Two-blade propeller for a 113 g beginner's quadcopter, turning clockwise seen from above. Datum: top end of its shaft, on the axis.

- Lift: 28 g at 6,000 rpm for about 2.5 mN m; about 45 g at 7,650 rpm.
- Shaft: 2.46 mm, with two flats 2.1 mm across over its top 5.3 mm, and an M1.2 thread down its centre. The screw is 4 mm long, with a 2.5 mm head.
- A bearing's face lies 5.6 mm below the datum; keep 0.2 mm off it.
- A motor housing reaches to 8.9 mm below the datum, out to 15 mm from the axis.
- The nearest rotor's axis is 124 mm away, with blades of the same diameter.
- It will hit furniture and fingers.
- Owners replace it themselves with a small screwdriver.
- Two of the four rotors turn anticlockwise. Their propeller is this one's mirror image, on the same shaft and screw.
- 200,000 a year.

Neighbouring axes 124 mm apart cap the diameter. I use 112 mm, which leaves 12 mm between tips, since a larger disc needs less power for the same lift.

The blade is widest, 18 mm in plan, at 20 mm radius, where it stands at 25 degrees. It flattens to 10 degrees at 50 mm, because the outer part moves faster. I expect the asked lift from this, but a thrust stand must confirm it. The lowest edge stays almost 3 mm above the motor housing.

Polypropylene bends on a chair leg where a stiffer plastic would snap, and it moulds cheaply. The edges are 0.7 mm thick so that the melt fills them, and the tips are rounded for fingers.

A 5.8 mm sleeve surrounds the shaft. Its socket has two flats with 0.06 mm of play: they carry the torque and the screw only holds it down. The screw's head sits in a 3.7 mm well.

This propeller and its mirrored twin look alike, and either fits any of the four shafts. On the wrong rotor it blows upward, and the quadcopter flips over at take-off. So the hub's top carries a raised letter A on each side of the well, 2 mm high and 0.2 mm proud; a pair keeps the propeller in balance. The twin needs a B in the same places. The letters only help if the arms show them too: I ask the arms' designer for the letter of each arm's propeller, 2 mm high and sunk 0.2 mm, in the arm's flat top 19 mm from the rotor's axis.

The model, in CadQuery:

```python
"""Propeller A. z points up; the shaft's top end, the brief's datum, is at z = 42.9."""

import math
import cadquery as cq

FINE_DRAFT = 0.6
SHAFT_D = 2.46
SHAFT_Z = 10.9
SHAFT_L = 32
SHAFT_FLATS = 2.1
PROP_SCREW_D = 1.2
PROP_PLAY = 0.06  # the propeller slips on the shaft's flats
PROP_R, TIP_CORNER = 56, 3
BLADE_EDGE = 0.7  # thick enough for the melt to fill
BLADE = [(2, 3, -3, 46.6, 46.1, 1.8, 0.1), (8, 5.6, -5.3, 46.4, 42.7, 1.6, 0.6), (14, 7.7, -7.7, 45.9, 39.2, 1.4, 1.1), (20, 8.2, -10.1, 45.6, 37.2, 1.3, 1.3),
         (26, 7.6, -9.1, 45.4, 38.4, 1.2, 1.1), (32, 6.9, -7.7, 45.2, 40.1, 1.1, 0.9), (38, 6.2, -6.6, 45, 41.4, 1.1, 0.7), (44, 5.6, -5.7, 44.9, 42.3, 1, 0.5),
         (50, 4.9, -4.9, 44.7, 43, 1, 0.4), (56.5, 4.2, -4.2, 44.6, 43.5, 0.9, 0.3)]
HUB_Z, HUB_TOP, HUB_LONG, HUB_D, HUB_SKEW = 45, 47.9, 12.6, 7.8, 15
SLEEVE_Z, SLEEVE_D, HUB_WELL, HUB_SEAT = 37.5, 5.8, 3.7, 44
LETTER_R, LETTER_PROUD = 2.7, 0.2  # the letters stand with their feet at this radius


def tan(angle):
    return math.tan(math.radians(angle))


def both(half):
    """A whole outline from its half at +y."""
    return [*half, *((x, -y) for x, y in reversed(half))]


def peg(d, root, tip, draft=FINE_DRAFT):
    """A round boss or core pin that is d across at height tip and thickens toward height root."""
    height = abs(root - tip)
    return cq.Solid.makeCone(d / 2, d / 2 + height * tan(draft), height, cq.Vector(0, 0, tip), cq.Vector(0, 0, root - tip))


def camber_line(row, hand, lift=0):
    """Leading edge, middle and trailing edge of a blade row; lift 1 gives its upper face, -1 its lower."""
    r, lead, trail, high, low, thickness, camber = row
    edge = lift * BLADE_EDGE / 2
    return [cq.Vector(r, hand * lead, high + edge),
            cq.Vector(r, hand * (lead + trail) / 2, (high + low) / 2 + camber + lift * thickness / 2),
            cq.Vector(r, hand * trail, low + edge)]


def blade_rows():
    """The blade's rows, with one more on a fair curve between each two."""
    first, last = (tuple(2 * a - b for a, b in zip(*pair)) for pair in (BLADE[:2], BLADE[:-3:-1]))
    padded, rows = [first, *BLADE, last], BLADE[:1]
    for k, row in enumerate(BLADE[1:]):
        rows += [tuple((9 * (b + c) - a - d) / 16 for a, b, c, d in zip(*padded[k:k + 4])), row]
    return rows


hand = -1

sections = []
for row in blade_rows():
    top, under = camber_line(row, hand, 1), camber_line(row, hand, -1)
    sections.append(cq.Wire.assembleEdges([
        cq.Edge.makeThreePointArc(*top),
        cq.Edge.makeLine(top[2], under[2]),
        cq.Edge.makeThreePointArc(*reversed(under)),
        cq.Edge.makeLine(under[0], top[0]),
    ]))

tip_half = BLADE[-1][1]
plan = (  # rounded tip
    cq.Workplane("XY", origin=(0, 0, SLEEVE_Z - 2))
    .polyline(both([(0, 20), (PROP_R - 4, tip_half + 1), (PROP_R - 0.3, tip_half - 1.2)])).close()
    .extrude(HUB_TOP)
    .edges("|Z and >X").fillet(TIP_CORNER)
)
blade = cq.Workplane(obj=cq.Solid.makeLoft(sections)).intersect(plan)

lozenge = (
    cq.Workplane("XY", origin=(0, 0, HUB_Z))
    .polyline([(HUB_LONG * 0.62, 0), (0, HUB_D * 0.6), (-HUB_LONG * 0.62, 0), (0, -HUB_D * 0.6)]).close()
    .extrude(HUB_TOP - HUB_Z)
    .edges("|Z and (<X or >X)").fillet(1.7)
    .edges("|Z and (<Y or >Y)").fillet(HUB_D / 2)
    .faces(">Z").edges().chamfer(0.3)
)

# a letter A each side of the well; the mirrored twin needs a B
letter = (
    cq.Workplane("XY", origin=(LETTER_R, 0, HUB_TOP))
    .polyline(both([(2, 0.2), (0, 1), (0, 0.62), (0.5, 0.42)])).close()
    .polyline([(1.55, 0), (0.8, 0.3), (0.8, -0.3)]).close()
    .extrude(LETTER_PROUD)
)
hub = (
    lozenge
    .union(letter)
    .union(letter.rotate((0, 0, 0), (0, 0, 1), 180))
    .rotate((0, 0, 0), (0, 0, 1), hand * HUB_SKEW)
)

# the socket for the shaft's flats
socket_depth = SHAFT_Z + SHAFT_L - SLEEVE_Z
socket = (
    cq.Workplane("XY", origin=(0, 0, SLEEVE_Z))
    .circle((SHAFT_D + PROP_PLAY) / 2)
    .extrude(socket_depth)
    .intersect(
        cq.Workplane("XY", origin=(0, 0, SLEEVE_Z))
        .rect(2 * SHAFT_D, SHAFT_FLATS + PROP_PLAY)
        .extrude(socket_depth)
    )
)
socket_mouth = cq.Solid.makeCone(SHAFT_D / 2 + 0.2, SHAFT_FLATS / 2 - 0.1, 0.8, cq.Vector(0, 0, SLEEVE_Z))
hub_well = peg(HUB_WELL, HUB_TOP + 1, HUB_SEAT)
screw_hole = (
    cq.Workplane("XY", origin=(0, 0, SLEEVE_Z + 1))
    .circle((PROP_SCREW_D + 0.2) / 2)
    .extrude(HUB_TOP - SLEEVE_Z - 1)
)

prop = (
    hub
    .union(cq.Workplane(obj=peg(SLEEVE_D, HUB_Z + 0.5, SLEEVE_Z)))
    .union(blade)
    .union(blade.rotate((0, 0, 0), (0, 0, 1), 180))
    .cut(socket)
    .cut(cq.Workplane(obj=hub_well))
    .cut(screw_hole)
    .cut(cq.Workplane(obj=socket_mouth))
)

result = prop
```
